Please design the lid over the plug connections in a welding robot's elbow. A fitter opens it to unplug the wrist's cables or reach a grease outlet; otherwise it keeps spatter and dust out. It carries no load.

It lies on a flat, upright wall. From the elbow axis, x forward and z up:
- First opening: x −56 to 82, z 120 to 188, without the corner behind x −18 and below z 154.
- Second opening: x 94 to 124, z 120 to 188.
- M5 threads, 8 mm deep: (−50, 198), (64, 198), (132, 198), (−22, 111), (92, 111).
- In the way: a gear seat of radius 96 about the axis; a stop lug that spans x −71 to −28 with its root fillet, up to z 139; a step in the wall at x 148, with a 6 mm fillet. Further out, a cable entry overhangs from x 142, up to about z 170. The wall itself ends at x −75 behind, and its upper edge rounds off from z 206.

We build 1,200 robots a year.

One lid can shut both openings, as the wall is flat and only a narrow bar parts them. With no load to carry, 2 mm DC01 sheet is stiff enough between five screws. It is laser-cut, so the odd outline costs nothing extra, and painted.

The outline follows the obstacles:
- The lower edge at z 104 keeps 8 mm off the gear seat.
- The rear lower corner is cut out at x −28 and z 146, round the stop lug.
- The front edge reaches x 141 only above z 172, just short of the step's fillet. Below that it stops at x 128, so that the lid comes straight out past the overhanging cable entry.

The price is a lip only 4 mm wide in front of the second opening. Elsewhere it is 8 mm or more. The joint therefore wants a bead of liquid gasket. The holes are 5.5 mm for M5.

CAD program (build123d, mm):

```python
"""Elbow hatch, drawn lying flat: x forward and y up from the elbow axis (y is the brief's z), and z outward from the wall."""

import math
from collections import namedtuple
from build123d import *

MIDDLE = (0, 0)
CLEAR = {3: 3.4, 4: 4.5, 5: 5.5, 6: 6.6, 8: 9, 10: 11, 12: 13.5, 16: 18}
Holes = namedtuple("Holes", "way points top depth d kind frame", defaults=["through", Pos()])  # or blind, tap, tap through, ream, counterbore


def sign(way):
    return -1 if way[0] == "-" else 1


def spot(way, point, level):
    xyz = list(point[:2])
    xyz.insert("XYZ".index(way[-1]), level)
    return Vector(*xyz)


def at(way, point, level, turn=0):
    """The place whose z points that way."""
    return Plane(spot(way, point, level), spot(way, (1, 0), 0), spot(way, MIDDLE, sign(way))).location * Rot(0, 0, turn)


CASE_RIGHT = -82
HATCH, HATCH_T = [(-72, 146, 4), (-28, 146, 6), (-28, 104, 4), (128, 104, 4), (128, 172, 2), (141, 172, 4), (141, 206, 4), (-72, 206, 4)], 2
HATCH_TAPS = Holes("-Y", [(-50, 198), (64, 198), (132, 198), (-22, 111), (92, 111)], CASE_RIGHT, 8, 5, "tap")


def corners(outline):
    """Each corner (u, v, radius) of a closed outline as the start, middle and end of its arc."""
    arcs = []
    for k, (u, v, *r) in enumerate(outline):
        here = Vector(u, v)
        back, on = ((Vector(*outline[j % len(outline)][:2]) - here).normalized() for j in (k - 1, k + 1))
        half, radius = math.acos(max(-1, back.dot(on))) / 2, sum(r)
        leg = radius / math.tan(half)
        middle = here + (back + on).normalized() * (radius / math.sin(half) - radius) if radius else here
        arcs.append([(p.X, p.Y) for p in (here + back * leg, middle, here + on * leg)])
    return arcs


def sketch(way, outline, level):
    arcs, edges = [[spot(way, p, level) for p in arc] for arc in corners(outline)], []
    for (start, middle, end), following in zip(arcs, arcs[1:] + arcs[:1]):
        if (end - start).length > 1e-6:
            edges.append(Edge.make_three_point_arc(start, middle, end))
        if (following[0] - end).length > 1e-6:
            edges.append(Edge.make_line(end, following[0]))
    return Face(Wire(edges))


def prism(way, outline, start, end, mode=Mode.ADD, edge=0, frame=Pos()):
    """Extrudes an outline between two levels; edge rounds both ends."""
    solid = Solid.extrude(sketch(way, outline, start), spot(way, MIDDLE, end - start))
    if edge:
        solid = solid.fillet(edge, solid.faces().filter_by(getattr(Axis, way[-1])).edges())
    return add(frame * solid, mode=mode)


def spun(way, points, profile, mode=Mode.ADD, frame=Pos()):
    """Revolves a profile of (diameter, level, corner radius) about each point."""
    solid = Solid.revolve(sketch("Y", [(d / 2, *rest) for d, *rest in profile], 0), 360, Axis.Z)
    return add([frame * at(way[-1], p, 0) * solid for p in points], mode=mode)


def rods(way, points, d, start, end, mode=Mode.ADD, frame=Pos()):
    return spun(way, points, [(0, start), (d, start), (d, end), (0, end)], mode, frame)


with BuildPart() as hatch:
    prism("Z", HATCH, 0, HATCH_T)
    rods("Z", HATCH_TAPS.points, CLEAR[5], 0, HATCH_T, Mode.SUBTRACT)

result = hatch.part
```
